At the foot of a carved shell on an oak sideboard's crest lies a small ornamental roll, level and parallel to the front. It rests on a flat cornice that has two 8 mm bores, 16 deep, 34 mm either side of the middle, for beech dowels 8 x 30. The pocket behind it is 98 mm long and 29 high, with 9 mm radii in its upper corners, and its rear wall is 15 mm behind the line of the bores. Nothing loads the roll except a duster. One is needed for each sideboard, 60 a year.

A round ornament this small is quickest on the lathe, in oak to match the crest. It is 92 mm long, which leaves 3 mm at each end of the pocket.

The largest diameter is 28 mm, on a collar near each end. That leaves 1 mm above and 1 mm behind, and the roll rests on its two collars. Between them is a slim barrel, 22 mm at the middle and 18 where it meets the beads.

Beyond the collars it steps down to small end buttons, 14 mm across. At full diameter the ends would foul the pocket's corners: 46 mm out, the pocket is only 26.7 mm high.

Two 8 mm dowel holes, 16 deep, go in at the collars, where the wood is thickest; 12 mm is left beyond them. Two dowels also keep the roll from turning.

CAD program (CadQuery, mm):

```python
"""Roll, drawn on end: Z runs along it from the middle of its length, and +X points down to the cornice."""

import cadquery as cq

DOWEL_D = 8
DOWEL_HOLE = 16
ROLL_PIN = 34
ROLL_R = 14
ROLL_L = 92

# Half the profile (radius, height) is revolved about Z, then mirrored.
roll = (
    cq.Workplane("XZ")
    .moveTo(0, 0)
    .lineTo(11, 0)
    .radiusArc((9, 22), -100)
    .lineTo(12, 24)
    .radiusArc((12, 29), -3)
    .lineTo(ROLL_R, 32)
    .lineTo(ROLL_R, 39)
    .lineTo(12, 41)
    .lineTo(7, 41)
    .lineTo(7, 44)
    .radiusArc((5, ROLL_L / 2), -2)
    .lineTo(0, ROLL_L / 2)
    .close()
    .revolve(360, (0, 0), (0, 1))
    .mirror("XY", union=True)
)

bores = (
    cq.Workplane("YZ", origin=(ROLL_R, 0, 0))
    .pushPoints([(0, ROLL_PIN), (0, -ROLL_PIN)])
    .circle(DOWEL_D / 2)
    .extrude(-DOWEL_HOLE)
)

result = roll.cut(bores)
```
